Nitrogen enters and leaves a wafer pod through soft FKM sleeves in its floor. Each of the four sleeves needs a stiff core, and in two of them the core also carries an umbrella valve. Yearly need: 200,000.

- The sleeve's bore is 17.6 mm. The core stands on the sleeve's floor, and a filter membrane lies 14.5 mm above that floor.
- The sleeve seals against the pod by outer ribs 3 and 9 mm above its floor. Back it there, or it will fold inwards.
- The valve has a 3 mm stem that grips a wall 1.5 mm thick. Its cap is 13.6 mm across and seals on a flat from 12.6 mm outwards. It needs 2 mm above the wall, and 3 mm below for the stem.
- Pass 5 l/min per inlet. The whole path has 10 mbar, which valve and membrane will nearly use up.
- Assembly is by hand, without glue or metal.
- Parts meet deionised water and 70 °C.

This part keeps a soft sleeve round and gives a valve a flat to close on. It is injection moulded in PC, which is stiff beside the rubber and stands the 70 °C drying.

It is a tube with a web at mid height, 18 mm across there and 17.8 mm at its ends. That is 0.2 to 0.4 mm more than the sleeve's bore, so the rubber grips it without glue. At 14.5 mm high, its wall of about 1.5 mm backs both sealing ribs and reaches up to the membrane.

The web is 1.5 mm thick to suit the valve's stem. Six holes of 2.6 mm surround the stem hole and give 32 mm². At 5 l/min the gas moves at 83,000 / 32 = 2,600 mm/s, or 2.6 m/s, which costs only about 0.1 mbar. The holes end 11 mm across, 0.8 mm inside the ring where the valve seals.

Both ends are alike, so a bare core fits either way up. One with a valve doesn't, and its shape won't stop a mistake: upside down, the valve shuts against the incoming nitrogen. The cap must show at the sleeve's open end before the membrane goes on. The mould parts at the web, and each half draws its own bore.

The model, in FreeCAD:

```python
"""Valve seat. The origin is in the middle of the web, 7.25 mm above the sleeve's floor; z points to the membrane."""

from math import radians, tan
import FreeCAD as App
import Part
from FreeCAD import Vector

DRAFT = 0.7
SOCKET_Z = (4, 20)
FILTER_T = 0.5
GROMMET_Z, GROMMET_FLOOR, CAGE_D, CAGE_WALL, STEM_D = 2, 3, 18, 1.5, 3
CAGE_H = SOCKET_Z[1] - FILTER_T - GROMMET_Z - GROMMET_FLOOR


def peg(origin, normal, d, length, draft=DRAFT):
    """A round boss or core, d across at the plane, thinning along its normal."""
    return Part.makeCone(d / 2, d / 2 - length * tan(radians(draft)), length, origin, normal)


bosses = [peg(Vector(0, 0, 0), Vector(0, 0, way), CAGE_D, CAGE_H / 2) for way in (1, -1)]
part = bosses[0].fuse(bosses[1]).removeSplitter()

for way in (1, -1):
    part = part.cut(peg(Vector(0, 0, way * CAGE_H / 2), Vector(0, 0, -way), CAGE_D - 2 * CAGE_WALL, (CAGE_H - CAGE_WALL) / 2))

part = part.cut(Part.makeCylinder(STEM_D / 2, CAGE_H, Vector(0, 0, -CAGE_H / 2)))
hole = Part.makeCylinder(1.3, CAGE_H, Vector(4.2, 0, -CAGE_H / 2))
for i in range(6):
    part = part.cut(hole.rotated(Vector(0, 0, 0), Vector(0, 0, 1), i * 60))

result = part
Part.show(result)
```
